We need a panel to close the front end of a small unmanned helicopter's keel. Sizes are from the floor under the rotor mast: x sideways, y aft, z up.

- Two 2 mm side plates have their inner faces at x ±26. Their front edges stand at y −383 from z 194 to 175, then slant to y −367 at z 154. Each has 3.4 mm holes at (y −376, z 178) and (−363, 161).
- A plate lies above, at z 194, and an 8 mm square bar crosses under it, centred at y −372. The keel's floor starts at y −352, between z 156 and 158.
- A camera lead passes at x 0, z 181, in a grommet for an 8 mm hole in a 2 mm wall.
- A junction block, 26 × 7 × 6 mm, sits inside the slanted part. It has three M2 threads 10 mm apart.

Let cooling air in. Expect a 20 N tug on the lead, outdoors in dry weather. Quantity: 40 a year.

The panel follows a bent front edge and needs side fixings, a block seat and air slots, but carries only a tug on a lead. I sinter it from PA12, which makes all that in one piece without a tool for 40 a year.

The wall is 2 mm, as the grommet needs. The panel is 51.6 mm wide, so it has 0.2 mm of play at each side plate, and 0.4 mm under the plate above.

Four 7 mm bosses reach 9 mm inward behind the side plates' holes. Their 2.3 mm bores take 2.9 mm tapping screws, so no nuts are needed inside a closed keel. Short webs tie the bosses to the wall.

Three 2.4 mm holes in the slanted face hold the junction block from outside. Four slots of 3 × 8 mm beside the lead let air in. A lip runs back along the bottom to y −353, 1 mm short of the floor.

CAD program (CadQuery, mm):

```python
"""Nose panel."""

import cadquery as cq

CLEAR = {2: 2.4, 2.5: 2.9, 3: 3.4, 4: 4.5, 5: 5.5}
PRINTED_PLAY = 0.4
FRAME_IN = 26
KEEL_Z = 154
DECK_Z = 175
NOSE_Y = -383
FLOOR_Y = (-352, 248)
NOSE_PLATE_Z = 194
NOSE_PANEL_SCREWS = [(-376, 178), (-363, 161)]
GIMBAL_LEAD_Z = 181
JUNCTION_SCREWS = (-10, 0, 10)
SIDES = (-1, 1)

CHIN = cq.Plane(origin=(0, NOSE_Y, DECK_Z), xDir=(1, 0, 0), normal=(0, KEEL_Z - DECK_Z, -16))  # on the panel's slanted face

half, top = FRAME_IN - PRINTED_PLAY / 2, NOSE_PLATE_Z - PRINTED_PLAY
part = (
    cq.Workplane("YZ")
    .polyline([(NOSE_Y, top), (NOSE_Y, DECK_Z), (NOSE_Y + 16, KEEL_Z), (FLOOR_Y[0] - 1, KEEL_Z), (FLOOR_Y[0] - 1, KEEL_Z + 2),
               (NOSE_Y + 17, KEEL_Z + 2), (NOSE_Y + 2, DECK_Z + 0.7), (NOSE_Y + 2, top)])
    .close()
    .extrude(half, both=True)
)

for side in SIDES:
    flank = cq.Plane.named("YZ", origin=(side * half, 0, 0))
    for y, z in NOSE_PANEL_SCREWS:
        if z > DECK_Z:
            rib = [(y, z + 2), (y - 6, z + 1), (y - 5.5, z - 2.5), (y, z - 2)]
        else:
            rib = [(y - 2, z), (y - 2, z - 6), (y + 2, z - 6), (y + 2, z)]
        part = part.union(cq.Workplane(flank).center(y, z).circle(7 / 2).extrude(-side * 9))
        part = part.union(cq.Workplane(flank).polyline(rib).close().extrude(-side * 9))
        part = part.cut(cq.Workplane(flank).center(y, z).circle(2.3 / 2).extrude(-side * 8.5))

front = cq.Plane.named("XZ", origin=(0, NOSE_Y - 1, 0))
part = part.cut(cq.Workplane(front).center(0, GIMBAL_LEAD_Z).circle(8 / 2).extrude(-4))  # gimbal lead
for x in (-18, -11, 11, 18):  # cooling air
    part = part.cut(cq.Workplane(front).center(x, 187).rect(3, 8).extrude(-4).edges("|Y").fillet(1))
part = part.cut(cq.Workplane(front).center(0, 189.5).rect(1.4, 5).extrude(-4))
part = part.cut(
    cq.Workplane(CHIN)
    .pushPoints([(x, -6) for x in JUNCTION_SCREWS])
    .circle(CLEAR[2] / 2)
    .extrude(3, both=True)
)

result = part
```
